Please design the foot for a thin antenna rod on a toy rover's deck, 120 a year. Datum: the upper face of the 3 mm acrylic deck, on the rod's axis.

The rod is hard steel wire, 2.2 mm thick. Its lower end has an M2.5 thread that runs from 7 mm below the datum to 6 mm above it, and a lock nut goes on under the deck. Children screw the rod in by hand, and the foot must hold it at the right height while they fit the nut. The deck's hole is 2.7 mm, and the surface is plain within 4.5 mm of the axis.

The worst load is a finger pushing sideways with 10 N, 37 mm above the deck. It is used indoors.

The rod needs a thread above the deck that children can use repeatedly, and a thread cut in plastic would wear. I put a heat-set M2.5 insert, 3 mm long, into the foot from below. Its hole is 3.2 mm across and 4 mm deep, with 1.4 to 2.2 mm of wall around it. The insert is 3.5 mm across; in a hole of its own size no nylon would melt into its knurls, and it could turn or drop out when children screw the rod in. If the insert's maker gives another size for the hole, that one goes in.

Above the insert a 2.7 mm bore continues to the top, 8 mm up, and steadies the threaded part of the rod.

If the socket alone took the finger's push, the section at the top of the insert's hole would see 10 x 33 = 330 N·mm. On 6 mm outside and 3.2 mm inside that is about 17 MPa, which suits sintered nylon. The foot is 7.6 mm across, so it stays on the plain surface. Above it the outside narrows in steps to 4.8 mm.

CAD program (FreeCAD, mm):

```python
"""Rod socket."""

import FreeCAD as App
import Part
from FreeCAD import Vector

M2_5_CLEAR = 2.7
ROD_MAJOR = 2.5
ROD_SOCKET = [(3.8, 0), (3.8, 2.4), (3.1, 2.8), (2.8, 7.4), (2.4, 8)]
ROD_INSERT = (ROD_MAJOR, 3.5, 3)  # heat-set, M2.5: bore, across, long
ROD_INSERT_HOLE = 3.2  # narrower than the insert, so that nylon melts into its knurls
outside = ROD_SOCKET
bore = M2_5_CLEAR
floor = ROD_INSERT[2] + 1
through = ROD_INSERT_HOLE

top = outside[-1][1]
profile = [(through / 2, 0), *outside, (bore / 2, top), (bore / 2, floor), (through / 2, floor)]
points = [Vector(x, 0, z) for x, z in profile]
face = Part.Face(Part.makePolygon(points + points[:1]))
body = face.revolve(Vector(0, 0, 0), Vector(0, 0, 1), 360)

result = body
Part.show(result)
```
